In a miniature outer-rotor motor, this part surrounds the magnets, closes their magnetic circuit and holds them against spin.

Measured from its lower end:
- From 0 to 2.6 mm: twelve arc magnets of alternating polarity, grade N52H, 0.5 mm thick and 0.02 g each. Their outer faces lie at a radius of 4.73 mm.
- From 2.6 to 3.8 mm: the spigot of an aluminium cap, 9.53 mm across, which must turn with this part. The cap's shoulder, 10.5 mm across, lands on the upper end.

It runs at 55,000 rpm with a propeller and up to 82,700 rpm without on a full charge of 4.35 V, and passes on 2 N mm. No balancing machine is available, so it must run true as made. Rooms are dry to damp. Make 80,000 a year, as light as the magnetic duty allows.

Magnetic duty calls for low-carbon steel; aluminium would leave the circuit open. I choose free-cutting 11SMnPb30 and turn it from tube. Bore, outside and end are cut in one chucking, so the wall is even and the ring adds little imbalance. Blackening gives some protection from damp.

The bore is 9.5 mm to JS7. It leaves 0.02 mm for glue outside the magnets and grips the 9.53 mm spigot by about 0.03 mm. 

The outside is 10.5 mm, flush with the cap's shoulder. The resulting 0.5 mm wall carries half of each pole's flux, at an estimated 1.6 T that a test motor has to confirm.

Spin does not decide the wall: at 82,700 rpm the ring itself gives about 15 MPa and the magnets add 10 MPa. The press fit loads it far more. 0.03 mm on 9.5 mm is up to 0.3% of stretch, past the steel's yield unless the cap gives, so the grip has to be tested.

The part in OpenSCAD (millimetres):

```openscad
// Rotor ring.

$fn = 96;

LEAD_IN = 0.1;
BELL_D = 10.5;
RING_BORE = 9.5;
RING_L = 3.8;

// Ring section, with the lead-in at the top of the bore
rotate_extrude()
    polygon([
        [RING_BORE / 2, 0],
        [BELL_D / 2, 0],
        [BELL_D / 2, RING_L],
        [RING_BORE / 2 + LEAD_IN, RING_L],
        [RING_BORE / 2, RING_L - LEAD_IN]
    ]);
```
